On the back of a soft therapy glove, a piece of cloth bridges each finger's knuckle, between the panel on the back of the hand and the strip on the finger. Take x = 0 at the knuckle, with x toward the fingertip.

- The panel, 2 mm thick, ends at about x = -21 mm.
- The finger strip, also 2 mm thick, begins at x = 21.5 mm with a straight edge, 25 mm wide on the long fingers and 21 mm on the little finger.
- Both edges are sewn to this piece without a step, because a straight actuator with a flat foot 17 mm wide is then glued along all three.
- The cloth bends up to 48 degrees at the knuckle and at each end.
- The finger may spread sideways by about 10 degrees.
- Neighbouring fingers lie about 25 mm apart here.
- One piece must suit all four fingers; 80,000 a year.

The actuator needs a level seat, so the web has the same 2 mm as its neighbours and butts against them instead of lapping. It is stretch laminate, cut on a steel-rule die: a flat outline with no forming.

It is 42.6 mm long on the centre line, which fills the gap between panel and strip. The width is 21 mm. That matches the little finger's strip and leaves 2 mm of cloth on each side of the actuator's foot.

Each end is an arc that falls back 2 mm at the corners. When the finger spreads, the arc rocks on the neighbour's edge; square corners would ride over it. 2 mm on a half width of 10.5 mm is about 11 degrees, enough for the spread asked. The outline is the same end for end and side for side, so it cannot be sewn in the wrong way round.

CAD program (build123d, mm):

```python
"""Knuckle web."""

from build123d import *

FOLDS, FOLD_PITCH = 4, 3.5
ROOT_R = 0.5
SECTION_L = FOLDS * FOLD_PITCH
COLLAR_L = 8
NECK_L = COLLAR_L - 2 * ROOT_R  # the actuator is a bellows: groups of folds, with a plain neck in a collar between each two; a pitch is one group and one neck
PITCH = SECTION_L + NECK_L
PANEL_T = 2
WEB_L, WEB_W, WEB_CROWN = 2 * PITCH + 0.6, 21, 2


def web_pattern():
    """Two pitches long, with crowned ends that butt against the back panel and the finger's strip."""
    with BuildSketch() as pattern:
        with BuildLine():
            ends = [ThreePointArc((way * (WEB_L / 2 - WEB_CROWN), -WEB_W / 2), (way * WEB_L / 2, 0), (way * (WEB_L / 2 - WEB_CROWN), WEB_W / 2)) for way in (-1, 1)]
            for side in (0, 1):
                Line(ends[0] @ side, ends[1] @ side)
        make_face()
    return pattern.sketch


pattern = web_pattern()
thickness = PANEL_T

with BuildPart() as piece:
    extrude(pattern, thickness, dir=(0, 0, 1))

result = piece.part
```
